Please design the plate that a tabletop sun tracker stands on. It carries everything and lies on the table. We need 1,000 a year.

Datum: the upright turning axis, x to the right, y to the rear, in mm.
- Pedestal wheel: Ø65 at 0, 0.
- Battery: 19 wide, centred on x −70.6, from y −49 to 21.
- Circuit board: 30.5 x 22.9, centred at −47.9, 15.5. Its left edge tucks under the battery's round side.
- Charger: 22.5 x 18, centred at −83, 44.5. Its socket faces the rear, with its mouth at y 58, and the plug's grip needs free space there. Its leads leave to the right, as far as x −56.
- Rocker switch: lies on its side at y 26. Its rim bears on the plate's left edge at x −95.
- Lamp: points forward at x −42; its glue ends at y −53.5.

Keep within x −105 to 70 and y ±75. The unit weighs 185 g, with its centre of mass 36 high, near x −25, y 0. It must stand on a 10° slope, indoors, and the plate should weigh under 40 g.

The parts on top set most of the outline. The left edge is at −95, where the switch rim bears. The main rear edge is at 33, just behind the wheel, and the front edge at −58 leaves 4.5 mm beyond the lamp's glue.

Only the charger needs more depth, so a 40 x 21 mm ear carries it and its leads at the rear left. The ear ends at y 54. The socket therefore stands 4 mm proud, and the plug's grip stays clear of the plate.

On a 10° slope the centre of mass shifts by 36 × tan 10° = 6 mm, against 33 mm to the nearest edge. The right edge, at 50, has room to spare.

I use 3 mm card. The area of 140 cm² weighs about 29 g at 0.7 g/cm³. Everything is glued on, so the plate needs no holes, and one stroke of a steel-rule die cuts it. The corners have a 0.5 mm radius.

CAD program (CadQuery, mm):

```python
"""Base."""

import cadquery as cq

BOARD = 3
BOARD_CORNER = 0.5
BASE_LEFT, BASE_RIGHT, BASE_FRONT, BASE_REAR = -95, 50, -58, 33
EAR_RIGHT, EAR_REAR = -55, 54  # the ear that carries the charger


def base_outline():
    return [(BASE_LEFT, BASE_FRONT), (BASE_RIGHT, BASE_FRONT), (BASE_RIGHT, BASE_REAR), (EAR_RIGHT, BASE_REAR), (EAR_RIGHT, EAR_REAR), (BASE_LEFT, EAR_REAR)]


base = (
    cq.Workplane("XY")
    .polyline(base_outline())
    .close()
    .extrude(BOARD)
    .edges("|Z")
    .fillet(BOARD_CORNER)
)

result = base
```
